A toy robot looks out through a clear blue window in its head. Two eye lamps shine through it, and it should hide the circuit board behind them.
- Datum: the head's centre, x sideways, y up, z forward.
- The head is a barrel about the x axis, with a radius of 35.3 mm in the middle. Its profile is an arc of 87.2 mm radius. The wall is 1.5 mm thick, in ABS.
- The opening runs through (0, -12.4), (±17, -9.9), (±36.8, -5.9), (±37.5, 8.2), (±26.5, 16.9), (±22.7, 11.8) and (0, 14.4). Its top and bottom edges are arcs.
- The lamps sit at x = ±17 on a board whose face is at z = 17.7.
- The window goes in from inside the head and must not be pushed out or in by a child.
- It slides on floors when the toy falls over.
- Yearly need: 200,000.

Clear blue ABS, injection moulded, gives colour and light in one piece and cements well to a head of the same plastic.

The window follows the barrel but lies 0.25 mm below its surface, so its edge doesn't catch as the toy slides. This doesn't keep it off the floor: its middle stands about 2.4 mm ahead of a straight line between the opening's top and bottom edges, and touches first when the toy lies on its face. Bare ABS will scratch there. If the window is to stay clear, its front needs a clear hard coat, kept off the flange so that the cement still holds. A gap of 0.12 mm all round lets it enter the opening. Behind the wall a flange reaches 1.8 mm past the opening. It is about 1.2 mm thick and gives the cement an area to hold on. A push from outside loads that joint, and a push from inside brings the flange against the wall.

A smooth window would show the board. The back is therefore a field of small hollow pyramids, 5 by 6 mm across their corners and 0.45 mm deep, which breaks up the view and spreads the lamps' light. The wall there varies from about 1.55 to 2.0 mm. All of it draws straight off the core.

CAD program (CadQuery, mm):

```python
"""Visor."""

import math
import cadquery as cq

WALL = 1.5
RIB = 1.2
FAR = 45  # beyond every shell's skin
HEAD_R = 35.3
HEAD_HALF = 52
HEAD_END_R = 18.1
VISOR = [(0, -12.4), (17, -9.9), (36.8, -5.9), (37.5, 8.2), (26.5, 16.9), (22.7, 11.8), (0, 14.4)]
LENS_GAP, LENS_SUNK, LENS_FLANGE, LENS_WALL = 0.12, 0.25, 1.8, 2.0
FACET_W, FACET_H, FACET_RISE = 2.5, 3.0, 0.45
EAR_R = 16.6


def skin_r(x, inset):
    """The barrel's radius at x, so far under its skin."""
    arc_r = (HEAD_HALF**2 + (HEAD_R - HEAD_END_R) ** 2) / (2 * (HEAD_R - HEAD_END_R))
    return HEAD_R - arc_r + math.sqrt((arc_r - inset) ** 2 - x**2)


def height(inset, x, y):
    """How far the skin reaches from the parting there."""
    return math.sqrt(skin_r(x, inset) ** 2 - y**2)


def arc_end(end, middle, along, grown):
    """Where a symmetric arc meets the straight side at its end, both moved out by grown."""
    center = cq.Vector(0, (end.x**2 + end.y**2 - middle.y**2) / (2 * (end.y - middle.y)))
    r = abs(middle.y - center.y) + grown
    start = end + cq.Vector(along.y, -along.x) * grown
    b = (start - center).dot(along)
    root = math.sqrt(b**2 - (start - center).Length ** 2 + r**2)
    return start + along * (math.copysign(root, b) - b)


def standing_window(points, grown):
    """A symmetric window from its right half: an arc below, straight sides, an arc above."""
    low, *side, high = [cq.Vector(*p) for p in points]
    along = [(b - a).normalized() for a, b in zip(side, side[1:])]
    normals = [cq.Vector(d.y, -d.x) for d in along]
    corners = [p + (m + n) * (grown / (1 + m.dot(n))) for p, m, n in zip(side[1:], normals, normals[1:])]
    right = [arc_end(side[0], low, along[0], grown), *corners, arc_end(side[-1], high, along[-1], grown)]
    right = [(p.x, p.y) for p in right]
    left = [(-x, y) for x, y in right]
    rim = cq.Workplane("XY").moveTo(*left[0]).threePointArc((0, low.y - grown), right[0])
    for p in right[1:]:
        rim = rim.lineTo(*p)
    rim = rim.threePointArc((0, high.y + grown), left[-1])
    for p in reversed(left[1:-1]):
        rim = rim.lineTo(*p)
    return rim.close().extrude(FAR)


def facets(inset, points):
    """A field of diamond pyramids that stands on the skin."""
    across = math.ceil(max(p[0] for p in points) / FACET_W)
    low, rows = points[0][1] - 0.5, math.ceil((max(p[1] for p in points) - points[0][1] + 1) / FACET_H)
    node = {}
    for i in range(-across, across + 1):
        for j in range(rows + 1):
            x, y = i * FACET_W, low + j * FACET_H
            node[i, j] = (x, y, height(inset, x, y) + FACET_RISE * ((i + j) % 2))
    tiles = []
    for i in range(-across, across):
        for j in range(rows):
            a, b, c, d = [node[k] for k in ((i, j), (i + 1, j), (i + 1, j + 1), (i, j + 1), (i, j))[(i + j) % 2:][:4]]
            tiles += [(a, b, c), (a, c, d)]
    edges = [[node[i, j] for i in range(-across, across + 1)] for j in (0, rows)] + [[node[i, j] for j in range(rows + 1)] for i in (-across, across)]
    tiles += [(*edge, (*edge[-1][:2], 1), (*edge[0][:2], 1)) for edge in edges]
    tiles.append([(*node[k][:2], 1) for k in ((-across, 0), (across, 0), (across, rows), (-across, rows))])
    faces = [cq.Face.makeFromWires(cq.Wire.makePolygon([cq.Vector(*p) for p in tile], close=True)) for tile in tiles]
    return cq.Workplane(obj=cq.Solid.makeSolid(cq.Shell.makeShell(faces)))


def head_skin(inset):
    """The front half of the head's barrel, so far under its skin."""
    x = HEAD_HALF - inset
    r = skin_r(x, inset)
    return (
        cq.Workplane("XY")
        .moveTo(x, r)
        .threePointArc((0, skin_r(0, inset)), (-x, r))
        .lineTo(-x - 0.8, EAR_R - 2)
        .lineTo(-x - 0.8, 0)
        .lineTo(x + 0.8, 0)
        .lineTo(x + 0.8, EAR_R - 2)
        .close()
        .revolve(180, (0, 0, 0), (1, 0, 0))
    )


lens = standing_window(VISOR, -LENS_GAP).intersect(head_skin(LENS_SUNK))
flange = standing_window(VISOR, LENS_FLANGE).intersect(head_skin(WALL + 0.03))
pattern = standing_window(VISOR, -RIB).intersect(facets(LENS_SUNK + LENS_WALL, VISOR))

result = lens.union(flange).cut(head_skin(WALL + RIB)).cut(pattern)
```
